- Covers the lower tail of a cleaning robot and lets its dock reach the connections.
- Datum: y to the rear from the robot's middle, z from the floor.
- Skin at the centre: y = 394 at z = 260, 389 at 500, 345 at 740. A lower cover ends at z = 263.5.
- Side strips lie 4.5 mm under the skin, but deeper below z = 440, down to 13 mm at the cover's lower front corners. They reach 11 mm behind the slanted edge through (y 122, z 300), which leans back 0.44 mm per mm.
- M4 nuts at (±175, 350, 449) and (±130, 370, 372).
- A dock spout 140 mm wide enters at z = 340 to 384. A 25 mm drain pipe comes out at z = 438.
- At z = 575 a contact carrier, 131 × 85 mm, reaches y = 381.5 and takes the docking push. The cover may not.
- Knocks, splashes. 1,000 a year.

The dock must touch the carrier and never the cover, so the openings come first. The carrier gets a window of 136 × 90 mm, 2.5 mm clear all round. The face round it is sunk to y = 360, so the carrier's rim stands out and meets the dock first. The spout has a 170 × 66 mm window, with 15 mm at each side for an inexact arrival, and the drain pipe a 29 mm hole.

The shell is moulded in ABS and painted. At 1,000 a year the tool is worth having, as it forms the sunk seat and the screw cups in one shot. The wall is 3.5 mm. The flanks stay wide toward the front, so that this deep, wrapped shape draws off its core.

Four cups set the screw heads below the skin on 2.5 mm floors. Their holes are 5.3 mm for M4, which takes up the scatter of the shrinkage across the 350 mm between the screws; the shrinkage itself is allowed for in the tool.

The part in CadQuery (millimetres):

```python
"""Rear shell."""

import math
import cadquery as cq

WALL = 3.5  # large mouldings
SEAM = 1.0  # between two covers
BOWS = (1200, 1100, 700)  # radii of nose, flank and tail
REAR = [(260, 110, 159, 222), (380, 98, 167, 216), (500, 90, 171, 210), (620, 83, 171, 201), (740, 77, 152, 187), (860, 70, 90, 165)]  # height, rear circle
REAR_SPLAY = 71.5  # lets the rear shell draw off its core
HIP = 264
SHIELD_FOOT, SHIELD_LEAN = (122, 300), 0.44  # the rear shell's front edge
BRACKET_UP = 36
CUP_D = 9
CUP_FLOOR = 2.5
COVER_HOLE = 5.3  # for M4 in the large mouldings: it takes up the scatter of their shrinkage
SHELF_Z, SHELF_T = 408, 5
SHIELD_SCREWS = [(175, 350, SHELF_Z + SHELF_T + BRACKET_UP), (130, 370, SHELF_Z - BRACKET_UP)]
DRAIN_WINDOW_Z, DRAIN_WINDOW = 366, (170, 66)
PAD_Z = 575
PAD_SEAT_Y = 360
PAD_SEAT = (150, 104)
PAD_RIM = (131, 85)
PAD_RIM_R = 10
DRAIN_Z = 438
DRAIN_D = 25
SIDES = (1, -1)


def both(points):
    """The points and their mirror images across x = 0."""
    return [(s * p[0], *p[1:]) for p in points for s in SIDES]


def oblong(width, height, radius, at=(0, 0, 0)):
    """A rectangle with round corners."""
    return cq.Sketch().rect(width, height).vertices().fillet(radius).moved(cq.Location(at))


def bow(a, b, radius):
    """Centre of the large arc that wraps the circles a and b, each (x, y, radius), on the right of the way from a to b."""
    way = cq.Vector(b[0] - a[0], b[1] - a[1])
    p, q = radius - a[2], radius - b[2]
    along = (p * p - q * q + way.Length**2) / (2 * way.Length)
    centre = cq.Vector(a[0], a[1]) + way.normalized() * along + cq.Vector(-way.y, way.x).normalized() * math.sqrt(p * p - along * along)
    return centre.x, centre.y, radius


def plan(row, inset=0, bows=BOWS):
    """The eight arcs of a row, at its height."""
    front, rear = row[1:4], row[4:7]
    corners = [(-front[0], *front[1:]), front, rear, (-rear[0], *rear[1:])]
    sides = [bow(corners[k], corners[(k + 1) % 4], r) for k, r in enumerate((*bows, bows[1]))]
    edges = []
    for k in range(4):
        n = (k + 1) % 4
        side, start, corner, after = (cq.Vector(c[0], c[1]) for c in (sides[k], corners[k], corners[n], sides[n]))
        for centre, radius, a, b in (
            (side, sides[k][2], start - side, corner - side),
            (corner, corners[n][2], corner - side, corner - after),
        ):
            a, b = a.normalized(), b.normalized()
            edges.append(cq.Edge.makeThreePointArc(*(centre + way * (radius - inset) for way in (a, (a + b).normalized(), b))))
    return cq.Wire.assembleEdges(edges).translate(cq.Vector(0, 0, row[0]))


def edge_line(foot, lean, z):
    """The point (y, z) of a slanted edge."""
    return foot[0] + lean * (z - foot[1]), z


def cups(points, wall=0, reach=50):
    """The room of sunk screw seats whose backs are the points; with a wall, the room and a skin round it, CUP_FLOOR thick for a full WALL."""
    grow = CUP_FLOOR * wall / WALL
    start, r = CUP_FLOOR - grow, CUP_D / 2 + grow
    return [cq.Solid.makeCone(r, r + 1, reach - start, cq.Vector(x, y + start, z), cq.Vector(0, 1, 0)) for x, y, z in points]


def through(points, d, start=-1, end=6):
    return [cq.Solid.makeCylinder(d / 2, end - start, cq.Vector(x, y + start, z), cq.Vector(0, 1, 0)) for x, y, z in points]


def rear_body(inset, splay=0):
    """splay: its flanks stay wide toward the front."""
    rows = [(z, x + splay, y - 100, r - 70, x, y, r) for z, x, y, r in REAR]
    return cq.Workplane(obj=cq.Solid.makeLoft([plan(row, inset) for row in rows], False))


def shield_body(inset):
    width, height = PAD_SEAT[0] + 2 * inset, PAD_SEAT[1] + 2 * inset
    seat = (
        cq.Workplane("XZ", origin=(0, PAD_SEAT_Y - inset, PAD_Z))
        .placeSketch(
            oblong(width, height, 20 + inset),
            oblong(width + 16, height + 16, 28 + inset, (0, 0, -30)),
        )
        .loft(ruled=True)
    )
    body = rear_body(inset, REAR_SPLAY).cut(seat)
    for cup in cups(both(SHIELD_SCREWS), inset):
        body = body.cut(cup)
    return body


shield_outline = (
    cq.Workplane("YZ")
    .polyline([
        edge_line(SHIELD_FOOT, SHIELD_LEAN, HIP + SEAM / 2),
        (600, HIP + SEAM / 2),
        (600, 850),
        edge_line(SHIELD_FOOT, SHIELD_LEAN, 850),
    ])
    .close()
    .extrude(400, both=True)
)

shell = shield_body(0).intersect(shield_outline).cut(shield_body(WALL))
for hole in through(both(SHIELD_SCREWS), COVER_HOLE):
    shell = shell.cut(hole)

# way in for the dock's spout, and way out for outfall and contacts
front_view = cq.Workplane("XZ", origin=(0, 340, 0))
windows = front_view.placeSketch(
    oblong(*DRAIN_WINDOW, 14, (0, DRAIN_WINDOW_Z, 0)),
    oblong(PAD_RIM[0] + 5, PAD_RIM[1] + 5, PAD_RIM_R + 2.5, (0, PAD_Z, 0)),
).extrude(-80)
drain = cq.Workplane("XZ", origin=(0, 340, DRAIN_Z)).circle(DRAIN_D / 2 + 2).extrude(-80)

result = shell.cut(windows).cut(drain)
```
